On the right flank of a 230 V heater, a panel must hold the mains inlet and let cooling air out, while fingers stay off live parts and hands push and pull the cord. Take the inlet's axis at the housing's mid-height as datum: the opening is 35 mm high and runs from 24.5 mm in front to 184 mm behind, on a flank of 390 mm radius whose own radius, parallel to the inlet, lies 7.5 mm further forward. The snap-in inlet needs a cut-out of 40 x 27.5 mm in a wall of 2 mm and has a flat flange of 44 x 31 mm; above and below the opening, ribs in the two housing shells leave a space 2.2 mm deep and 4 mm high behind the shells' walls, from radius 383.4 mm, and 4,000 panels are needed a year in workshops at 40 °C.

The housing's two shells can hold the panel between them, so it needs no screws. Tongues 1.5 mm thick reach 3.15 mm past its upper and lower edges, behind the shells' walls, and take the push and pull of the cord.

It is moulded in flame-retardant PA6-GF30, since it surrounds a mains inlet. Everything is drawn along the inlet's axis. The 40 vents run parallel to that axis too, though the wall curves away from it, and so no slides are needed. The vents' sunk field ends in front in a 1 mm step, 4 mm behind the inlet's seat. Along the flank's radius this step would overhang by 1 x tan 5° = 0.09 mm and catch, so it leans 1° the other way and the field opens outward.

The vents stand in two rows of 20, 12.4 mm high and under 3 mm wide, which lets air out but no finger in.

The inlet's flange is flat. On the curved face its rear end would stand off by 29.5² / (2 x 391) = 1.1 mm, so it gets a raised flat seat of 45 x 32 mm. The panel is 2.5 mm thick, but behind the seat a recess leaves the 2 mm that the snaps need.

CAD program (FreeCAD, mm):

```python
"""Inlet panel.

The origin lies on the flank's surface, 7.5 mm in front of the inlet's axis; x points to the rear, y up, z outward.
The panel is drawn with x to the front and mirrored at the end.
"""

import math
import FreeCAD as App
import Part
from FreeCAD import Vector

DRAFT = 1
FLANK_R = 390
BAND_H, BAND_EDGE = 17.5, 1.5  # half the opening's height; rounding of the panel's rim
PLAY = 0.15
ROOT_R = 0.75
PANEL_FROM, PANEL_TO, SOCKET_ANGLE = 10, 41.8, 39.3
PANEL_T, PANEL_RIM, PANEL_RIM_W, PANEL_END_R = 2.5, 1, 2.6, 6
PANEL_INSIDE = BAND_H - PLAY - PANEL_RIM_W
TONGUE_R, TONGUE_T, TONGUE_H = 383.6, 1.5, 20.5  # behind the shells' walls
VENT_COUNT, VENT_FIRST, VENT_PITCH = 20, 10.7, 0.64
VENT_W, VENT_L, VENT_ROW = 3, 12.4, 7.3
HOOD_H = 7
HOOD_BANK = 18
INLET_X, INLET_CUT, INLET_WALL = -7.5, (40, 27.5), 2  # IEC 60320 C14 with switch


def sin(angle):
    return math.sin(math.radians(angle))


def cos(angle):
    return math.cos(math.radians(angle))


def tan(angle):
    return math.tan(math.radians(angle))


PANEL_AXIS = Vector(0, 0, -FLANK_R), Vector(0, 1, 0)  # the flank's axis, seen from a panel


def panel_x(angle):
    return FLANK_R * sin(angle - SOCKET_ANGLE)


def along_flank(points, start, end):
    """A section (radius about the flank's axis, height), swept from one flank angle to another."""
    turn = start - SOCKET_ANGLE
    section = [Vector(r * sin(turn), h, r * cos(turn) - FLANK_R) for r, h in points]
    face = Part.Face(Part.makePolygon(section + section[:1]))
    return face.revolve(*PANEL_AXIS, end - start)


def flank_bar(inner, outer, inner_h, outer_h, start, end):
    """A curved bar between two radii, with a half height at each."""
    return along_flank([(inner, -inner_h), (outer, -outer_h), (outer, outer_h), (inner, inner_h)], start, end)


def keep_side(shape, point, direction):
    """The part of a shape that lies beyond a plane, in the given direction."""
    space = Part.makeBox(1000, 1000, 1000, Vector(-500, -500, 0))
    space.Placement = App.Placement(point, App.Rotation(Vector(0, 0, 1), direction))
    return shape.common(space)


def join_arcs(arcs):
    """A closed wire of arcs with straight lines between them."""
    edges = []
    for arc, following in zip(arcs, arcs[1:] + arcs[:1]):
        start, end = arc.valueAt(arc.LastParameter), following.valueAt(following.FirstParameter)
        edges += [arc, Part.makeLine(start, end)]
    return Part.Wire(edges)


def slot(x, y, z, length, width):
    """A slot along y."""
    reach = (length - width) / 2
    return join_arcs([
        Part.makeCircle(width / 2, Vector(x, y + reach, z), Vector(0, 0, 1), 0, 180),
        Part.makeCircle(width / 2, Vector(x, y - reach, z), Vector(0, 0, 1), 180, 360),
    ])


def inlet_outline(length, width, radius, z):
    """A rounded rectangle about the middle of the inlet."""
    x, y = length / 2 - radius, width / 2 - radius
    corners = [(x, y), (-x, y), (-x, -y), (x, -y)]
    return join_arcs([
        Part.makeCircle(radius, Vector(INLET_X + cx, cy, z), Vector(0, 0, 1), 90 * k, 90 * k + 90)
        for k, (cx, cy) in enumerate(corners)
    ])


def panel_blank():
    """A vented side panel."""
    half, inside = BAND_H - PLAY, PANEL_INSIDE
    end_x, rim_r = panel_x(PANEL_TO) - 2 * PLAY, FLANK_R + PANEL_RIM
    to_tail = Vector(-cos(DRAFT), 0, -sin(DRAFT))

    panel = flank_bar(TONGUE_R, FLANK_R + HOOD_H, half, half - 0.3, PANEL_FROM, PANEL_TO + 1)
    panel = keep_side(panel, Vector(end_x, 0, TONGUE_R - FLANK_R), to_tail)
    end_face = max(panel.Faces, key=lambda f: f.CenterOfMass.x)
    panel = panel.makeFillet(PANEL_END_R, sorted(end_face.Edges, key=lambda e: e.Length)[:2])

    def on_rim(x):
        return Vector(x, -BAND_H, math.sqrt(rim_r**2 - x**2) - FLANK_R)

    tail, foot = on_rim(panel_x(PANEL_FROM - 1)), on_rim(0)
    outline = Part.makePolygon([
        foot,
        Vector(end_x + 5, -BAND_H, PANEL_RIM),
        Vector(end_x + 5, -BAND_H, 20),
        Vector(tail.x - 10, -BAND_H, 20),
        Vector(tail.x - 10, -BAND_H, tail.z),
        tail,
    ])
    crest = Part.Wire([Part.Arc(tail, on_rim(tail.x / 2), foot).toShape()] + outline.Edges)
    panel = panel.cut(Part.Face(crest).extrude(Vector(0, 2 * BAND_H, 0)))

    # the rounding runs on along the whole rim
    end_top = Vector(end_x, 0, PANEL_RIM)
    edge = min(panel.Edges, key=lambda e: e.CenterOfMass.distanceToPoint(end_top))
    panel = panel.makeFillet(BAND_EDGE, [edge])

    # sunk field for the vents; the step at its front end leans forward, so that it opens outward
    front = SOCKET_ANGLE - 5
    field = flank_bar(FLANK_R, FLANK_R + 10, inside, inside + 10 * tan(HOOD_BANK), PANEL_FROM - 1, front + 1)
    front_point = Vector(panel_x(front), 0, FLANK_R * (cos(front - SOCKET_ANGLE) - 1))
    field = keep_side(field, front_point, Vector(-cos(DRAFT), 0, sin(DRAFT)))
    panel = panel.cut(field)

    # tongues
    tongues = flank_bar(TONGUE_R, TONGUE_R + TONGUE_T, TONGUE_H, TONGUE_H - 0.1, PANEL_FROM, PANEL_TO - 1.5)
    start = PANEL_FROM + 2
    start_point = Vector(panel_x(start), 0, FLANK_R * (cos(start - SOCKET_ANGLE) - 1))
    tongues = keep_side(tongues, start_point, Vector(cos(DRAFT), 0, -sin(DRAFT)))
    panel = panel.fuse(tongues).removeSplitter()

    # cored from behind
    core = flank_bar(TONGUE_R - 1, FLANK_R - PANEL_T, inside + 0.5, inside + 0.3, PANEL_FROM - 1, PANEL_TO)
    core = keep_side(core, Vector(end_x - 4, 0, 0), to_tail)
    core = core.makeFillet(ROOT_R, sorted(core.Edges, key=lambda e: e.Length)[-2:])
    panel = panel.cut(core)

    vents = []
    depth = 7
    narrowing = 2 * depth * tan(DRAFT)
    for k in range(VENT_COUNT):
        turn = VENT_FIRST + k * VENT_PITCH - SOCKET_ANGLE
        x, z = FLANK_R * sin(turn), FLANK_R * (cos(turn) - 1) + 2
        width = VENT_W * cos(turn)
        for s in (-1, 1):
            upper = slot(x, s * VENT_ROW, z, VENT_L, width)
            lower = slot(x, s * VENT_ROW, z - depth, VENT_L - narrowing, width - narrowing)
            vents.append(Part.makeLoft([upper, lower], True, True))
    return panel.cut(vents)


def make_inlet_panel():
    panel = panel_blank()

    # flat seat for the inlet's flange
    seat = Part.Face(inlet_outline(INLET_CUT[0] + 5, INLET_CUT[1] + 4.5, 3, PANEL_RIM - 2))
    panel = panel.fuse(seat.extrude(Vector(0, 0, 2))).removeSplitter()

    # its snaps catch behind a thinner wall
    length, width, depth = INLET_CUT[0] + 0.4, INLET_CUT[1] + 2.3, 8
    grow = depth * tan(DRAFT)
    upper = inlet_outline(length, width, 2, PANEL_RIM - INLET_WALL)
    lower = inlet_outline(length + 2 * grow, width + 2 * grow, 2 + grow, PANEL_RIM - INLET_WALL - depth)
    panel = panel.cut(Part.makeLoft([upper, lower], True, True))

    opening = Part.Face(inlet_outline(*INLET_CUT, 2, PANEL_RIM))
    panel = panel.cut(opening.extrude(Vector(0, 0, -INLET_WALL)))
    return panel.mirror(Vector(0, 0, 0), Vector(1, 0, 0))


result = make_inlet_panel()
Part.show(result)
```
